Holds the two connectors of a printer's feed motor on the moving head, so that the motor can be unplugged and changed.

- Connectors: they snap into a 1.5 mm panel through openings of 16.3 × 10.3 mm. The plugs are 14 mm thick over their grips and have latches on a narrow side.
- The plugs pull off horizontally, along x; call the panel's outer face x = 0.
- Mounting: a vertical arm plate, 4 mm thick, with two M3 threads at x = 15 mm, 12 mm and 24 mm above the upper connector's centre. The plate ends 2 mm above that centre, so both connectors' centres lie below its edge.
- Both connectors' centres stand 16 mm off the arm plate's face.
- A hand pulls with about 50 N.
- Four a year.

The connectors' barbs ask for a 1.5 mm panel, so the whole bracket is 1.5 mm sheet: stainless steel 304, laser-cut with its windows and holes, bent once and tumbled smooth.

The foot is 22 mm deep, and its upper part lies on the arm plate. The panel stands 30 mm out from it and is 64 mm long, because it has to reach from the screws down past both plugs.

I stand the connectors with their long sides away from the arm and space them 23 mm apart. With plugs 14 mm thick that leaves 9 mm between them, and the latches face outward, where a thumb reaches them.

The pull acts 16 mm off the foot: 50 × 16 = 800 N mm. Carried to the screws as twist in the foot alone, that is 800 / (22 × 1.5² / 3) = 48 MPa.

The model, in CadQuery:

```python
"""Head plug bracket, drawn lying on its foot: on the printer y points up, from the upper connector's centre, and z points out from the arm plate's face."""

import cadquery as cq

CLEARANCE = {3: 3.4, 4: 4.5, 5: 5.5, 6: 6.6, 8: 9}  # ISO 273, medium

PLUG_BRACKET_FOOT = 22
PLUG_BRACKET_T = 1.5
SOCKET_W = 16
SOCKET_H = 10
HEAD_BRACKET_Y = (-34, 30)
HEAD_BRACKET_H = 30
HEAD_SOCKETS = [(0, 16), (-23, 16)]  # y, z
HEAD_BRACKET_HOLES = [(15, 12), (15, 24)]  # x, y


def bent_angle(foot, height, thickness, radius, ys):
    """Sheet with one bend: the foot runs along +x, the upright along +z."""
    middle = (ys[0] + ys[1]) / 2
    return (
        cq.Workplane("XZ", origin=(0, ys[1], 0))
        .polyline([(0, 0), (foot, 0), (foot, thickness), (thickness, thickness), (thickness, height), (0, height)])
        .close()
        .extrude(ys[1] - ys[0])
        .edges(cq.selectors.NearestToPointSelector((thickness, middle, thickness)))
        .fillet(radius)
        .edges(cq.selectors.NearestToPointSelector((0, middle, 0)))
        .fillet(radius + thickness)
    )


result = (
    bent_angle(PLUG_BRACKET_FOOT, HEAD_BRACKET_H, PLUG_BRACKET_T, PLUG_BRACKET_T, HEAD_BRACKET_Y)
    .copyWorkplane(cq.Workplane("YZ"))
    .pushPoints(HEAD_SOCKETS)
    .rect(SOCKET_H + 0.3, SOCKET_W + 0.3)
    .cutBlind(2 * PLUG_BRACKET_T)
    .copyWorkplane(cq.Workplane("XY", origin=(0, 0, PLUG_BRACKET_T)))
    .pushPoints(HEAD_BRACKET_HOLES)
    .hole(CLEARANCE[3])
)
```
